- Job: hold a tilting saw table down in its curved seat while the clamp is loose.
- The table's trunnion turns through 50 degrees against a fixed cheek, 16 mm thick. An M12 clamp bolt passes through both, 58 mm from the tilt axis.
- Datum: the cheek's face towards the trunnion. The cheek has an 18.03 mm bore round the bolt.
- On the trunnion's side, a curved groove centred on the bolt's path runs 16 mm deep. Its first 4 mm, through a toothed sector, are 18.8 mm wide; the other 12 mm, in the trunnion itself, are 18.06 mm wide.
- The part stays with the cheek and must not hinder clamping.
- Load: table and fence tip forward with about 24 N m. Held 30 mm behind the seat's front edge, that is 800 N across the part.
- Slow movement by hand, some grease, sawdust.
- One per saw, 1,500 a year.

The bolt already runs where the holding force is needed, so the keeper is a sleeve round it. A separate pin would need a second groove in the trunnion.

It is turned from C45: 18 mm outside, 12.2 mm bore, 31 mm long. The bolt moves freely inside and keeps its clamping job. In the groove the play is 0.06 mm, so the table hardly lifts when the clamp is loosened.

The cheek's bore is 0.03 mm over size, which suits retaining compound. Bonding avoids pressing a thin sleeve out of round.

The sleeve ends 0.5 mm short of both the groove's floor and the cheek's outer face, so the clamp never bears on it. With 800 N at its tip, 15.5 mm from the cheek, the bending stress is 12,400 / 452 = 27 MPa. Tapered ends help it into bore and groove.

The model, in CadQuery:

```python
"""Trunnion keeper. Bonded into the cheek round the clamp bolt, it runs in the trunnion's groove and holds it down in its seat while the lock is loose.

z = 0 is the sleeve's end in the cheek, and z runs towards the trunnion; the datum, the cheek's face, lies at z = 15.5."""

import cadquery as cq

SECTOR_T = 4
CHEEK_T = 16
CLAMP_HOLE = 12.2
KEEPER_D = 18
KEEPER_DEEP = 12

bore, r, long = CLAMP_HOLE / 2, KEEPER_D / 2, CHEEK_T + SECTOR_T + KEEPER_DEEP - 1

result = (
    cq.Workplane("XZ")
    .polyline([(bore, 0), (r - 0.5, 0), (r, 1), (r, long - 1), (r - 0.5, long), (bore, long)])
    .close()
    .revolve(360, (0, 0, 0), (0, 1, 0))
)
```
